The moving end of a cable chain has to hang beside the vertical motor of a router, and this small part connects the two.

Work from the motor's axis and its flat top face, y to the rear. The motor is 56.4 mm square, with M3 threads at (−19, 19) and (19, 19). A hand knob turns just above: its hub is 25 mm in diameter, and its 48 mm disc starts 7.5 mm over the motor. The chain's end link is 21 mm wide, centred at y 43.5, with its top level with the motor's top. It has two M3 screw holes in line, at x 0.4 and 8.4.

The carriage shuttles 300 mm at up to 58 mm/s, so allow for a 10 N tug from chain and cables. We build 400 a year, and dust is normal.

The chain hangs 15 mm beyond the motor's edge, so a flat arm lying on the motor and reaching out over the chain is the shortest link. I cut it from 1.9 mm stainless 304 by laser and fold it once.

At the motor's edge the arm is 30 mm wide. A 10 N tug at the chain's middle bends it with 10 × 15.3 / 18 = 8.5 MPa, so it stays still as the carriage reverses.

The knob sets the rest. The front edge is at y 14, which clears the hub by 1.5 mm. Sheet plus a pan-head screw is 4.3 mm high, under the disc at 7.5 mm. The arm widens towards the motor only to reach both threads.

The rear edge folds down 14 mm behind the chain. Its inner face is 2.5 mm from the link, so the 2 mm bend radius does not touch it. All four holes are 3.4 mm, for M3.

The model, in build123d:

```python
"""Chain hanger."""

import math
from itertools import accumulate
from build123d import *

DOWN = (0, 0, -1)
SIDES = (-1, 1)
UNDER_FACE = (Align.CENTER, Align.CENTER, Align.MAX)
PLATE = 15
CLEAR = {3: 3.4, 4: 4.5, 5: 5.5, 6: 6.6, 8: 9}
MOTOR_W = 56.4
MOTOR_CAP_HOLES = 38
CROSS_Z = 56
UPRIGHT_Z = CROSS_Z + PLATE
UPRIGHT_H = 259
GANTRY_TOP = UPRIGHT_Z + UPRIGHT_H
X_SCREW_Y = 470
BACK_T = 1.21
CARRIAGE_X = 109
Z_AHEAD = 36
Z_SCREW_Y = X_SCREW_Y - Z_AHEAD
LINK = 18
CHAIN_H = 15
X_CHAIN_W = 21
X_CHAIN_Y, X_CHAIN_START = 477.5, -220
X_CHAIN = [0] * 21 + [8, 35, 62, 89, 118, 145, 170] + [180] * 3
CHAIN_END_SCREWS = (5, 13)  # from the moving end
HANGER_T = 1.9
HANGER_R = 2
HANGER_TAB = 14
HANGER_LIP = 14
HANGER_W = 30


def on(point, normal):
    """A place on a face: z points out of it."""
    return Plane(point, z_dir=normal).location


def drilled(points, normal, d, depth, point=False):
    with Locations(*[on(p, normal) for p in points]):
        Cylinder(d / 2, depth, align=UNDER_FACE, mode=Mode.SUBTRACT)
        if point:
            with Locations((0, 0, -depth)):
                Cone(0, d / 2, 0.3 * d, align=UNDER_FACE, mode=Mode.SUBTRACT)


def outline(corners):
    """A closed outline through corners (u, v) or (u, v, radius)."""
    with BuildSketch() as sketch:
        with BuildLine():
            Polyline(*[c[:2] for c in corners], close=True)
        make_face()
        for radius in sorted({c[2] for c in corners if len(c) > 2}):
            fillet([v for v in sketch.vertices() if any(c[2:] == (radius,) and math.dist(c[:2], (v.X, v.Y)) < 1e-6 for c in corners)], radius)
    return sketch.sketch


def chain_pins(headings):
    """The pivots of a drag chain, along and up from its fixed end."""
    return list(accumulate(headings, lambda p, a: (p[0] + LINK * math.cos(math.radians(a)), p[1] + LINK * math.sin(math.radians(a))), initial=(0, 0)))


X_CHAIN_Z = GANTRY_TOP + BACK_T + CHAIN_H / 2
X_CHAIN_END = (X_CHAIN_START + chain_pins(X_CHAIN)[-1][0], X_CHAIN_Z + chain_pins(X_CHAIN)[-1][1])
HANGER_X0 = X_CHAIN_END[0] - CARRIAGE_X - 3
HANGER_Y1 = X_CHAIN_Y - Z_SCREW_Y + X_CHAIN_W / 2 + HANGER_R + 0.5
HANGER_FLAT = [(-MOTOR_CAP_HOLES / 2 - 5, HANGER_TAB, 2), (HANGER_X0 + HANGER_W, HANGER_TAB, 2), (HANGER_X0 + HANGER_W, HANGER_Y1 + HANGER_T), (HANGER_X0, HANGER_Y1 + HANGER_T),
               (HANGER_X0, MOTOR_W / 2, 2), (-MOTOR_CAP_HOLES / 2 - 5, MOTOR_W / 2, 2)]
HANGER_MOTOR = [(s * MOTOR_CAP_HOLES / 2, MOTOR_CAP_HOLES / 2, 0) for s in SIDES]
HANGER_CHAIN = [(X_CHAIN_END[0] - CARRIAGE_X + u, X_CHAIN_Y - Z_SCREW_Y, 0) for u in CHAIN_END_SCREWS]

section = [(0, 0), (HANGER_Y1, 0, HANGER_R), (HANGER_Y1, -HANGER_LIP), (HANGER_Y1 + HANGER_T, -HANGER_LIP), (HANGER_Y1 + HANGER_T, HANGER_T, HANGER_R + HANGER_T), (0, HANGER_T)]
with BuildPart() as hanger:
    extrude(Plane.YZ * outline(section), MOTOR_W, both=True)
    extrude(outline(HANGER_FLAT), 2 * HANGER_LIP, both=True, mode=Mode.INTERSECT)
    drilled(HANGER_MOTOR + HANGER_CHAIN, DOWN, CLEAR[3], HANGER_T)

result = hanger.part
```
